- Floor of a drone's battery box. It hangs from clamps on the four legs. Datum: the drone's centre, front toward -x.
- Leg clamps sit on its top from y = ±128 outward, M4 at (±65, ±133). The leg tubes begin at y = ±145.
- Box walls: x = -150 to 125, y = ±93. Corner posts: M3 at (-143, ±86) and (118, ±86).
- A 9 kg battery bears on rails at y = ±66 to ±86.
- Lance mount below: M3 at (-125, ±17) and (-104, ±17). It brings 5 N and 3.5 N·m, front down. A hard landing doubles these and the battery's weight.
- Hose guides below: M4 at (-25, ±14) and (84, ±14). The front one takes a 90 N downward pull.
- Spray gets in and must run out.
- Low mass; no carbon laminate in the shop. 200 a year.

Everything hangs from four points outside the box, so the ears decide the shape. A front ear carries most in a hard landing, about 86 N: its share of battery and lance.

I rout the floor from 4 mm phenolic laminate, which is light and needs no tooling. The ears are 14 mm wide with round ends at y = 140, clear of the legs. If they ran straight into the box's edge, 40 mm from the screw, they would see 86 x 40 / 37 = 93 MPa. A 30 mm radius on each side flares them, and the peak drops to about 37 MPa, some 20 mm in from the screw.

Across the middle, hose and battery give 8 N·m. On the full 275 mm length that is 11 MPa.

Four windows of 36 x 28 mm let water out. They lie inboard of the battery rails and clear of the lance mount. But they miss the water that runs down inside the side walls: it would stand in the 5 mm gutter between each wall and its glued-down rail, where the corner posts leave only 0.5 mm gaps. So each gutter has a slot near either end, 4 mm wide and 12 mm long in x, at (-125, ±88.5) and (106, ±88.5). The slots leave 2.5 mm of laminate to the floor's edge. All screws pass through plain holes, so no thread is cut in the laminate.

The part in CadQuery (millimetres):

```python
"""Box floor."""

import cadquery as cq


def four(x, y):
    return [(i * x, j * y) for i in SIDES for j in SIDES]


SIDES = (-1, 1)
CLEAR = {3: 3.4, 4: 4.5, 5: 5.5, 8: 8.2}
STRUT_X = 65
CLAMP_SCREW_Y = 133
BOX_ENDS = (-150, 125)
BOX_W = 186
BOX_FLOOR_T = 4
PANEL_T = 2
BOX_X = sum(BOX_ENDS) / 2
BOX_L = BOX_ENDS[1] - BOX_ENDS[0]
CORNER_POST = 10
CORNER_X, CORNER_Y = BOX_L / 2 - PANEL_T - CORNER_POST / 2, BOX_W / 2 - PANEL_T - CORNER_POST / 2
FLOOR_EAR, FLOOR_BLEND = 7, 30
FLOOR_WINDOW, FLOOR_WINDOWS = (36, 28), [(BOX_X + x, y) for x, y in four(105, 42)]
GUTTER_SLOT, GUTTER_SLOTS = (12, 4), [(x, s * 88.5) for x in (-125, 106) for s in SIDES]  # they drain the gutters between the side walls and the battery rails
PITCH_AT = (-119, 0, 361)
CRADLE = (62, 27.8, 22)
CHEEK_T = 6
CHEEK_PLAY = 0.2
PITCH_W = CRADLE[1] + CHEEK_PLAY + 2 * CHEEK_T
PITCH_SCREWS = [(x, s * (PITCH_W - CHEEK_T) / 2) for x in (-6, 15) for s in SIDES]
ANCHOR_XS = (-25, 84)
ANCHOR_SCREW_Y = 14

CORNERS = [(BOX_X + x, y) for x, y in four(CORNER_X, CORNER_Y)]
FORK_SCREWS, ANCHOR_SCREWS = [(PITCH_AT[0] + x, y) for x, y in PITCH_SCREWS], [(x, s * ANCHOR_SCREW_Y) for x in ANCHOR_XS for s in SIDES]
FLOOR_HOLES = {CLEAR[3]: CORNERS + FORK_SCREWS, CLEAR[4]: four(STRUT_X, CLAMP_SCREW_Y) + ANCHOR_SCREWS}

ears = (
    cq.Workplane("XY")
    .pushPoints([(s * STRUT_X, 0) for s in SIDES])
    .slot2D(2 * (CLAMP_SCREW_Y + FLOOR_EAR), 2 * FLOOR_EAR, 90)
    .extrude(BOX_FLOOR_T)
)
windows = (
    cq.Workplane("XY")
    .pushPoints(FLOOR_WINDOWS)
    .rect(*FLOOR_WINDOW)
    .extrude(BOX_FLOOR_T)
    .edges("|Z")
    .fillet(8)
)

# the ears blend into the long sides of the floor
blend_x, blend_y = STRUT_X + 2 * FLOOR_EAR, BOX_W / 2 + 1
floor = (
    cq.Workplane("XY")
    .pushPoints([(BOX_X, 0)])
    .rect(BOX_L, BOX_W)
    .extrude(BOX_FLOOR_T)
    .edges("|Z")
    .fillet(1)
    .union(ears)
    .edges("|Z")
    .edges(cq.selectors.BoxSelector((-blend_x, -blend_y, -1), (blend_x, blend_y, BOX_FLOOR_T + 1)))
    .fillet(FLOOR_BLEND)
    .cut(windows)
)
floor = floor.pushPoints(GUTTER_SLOTS).slot2D(*GUTTER_SLOT).cutBlind(BOX_FLOOR_T)
for d, points in FLOOR_HOLES.items():
    floor = floor.pushPoints(points).circle(d / 2).cutBlind(BOX_FLOOR_T)

result = floor
```
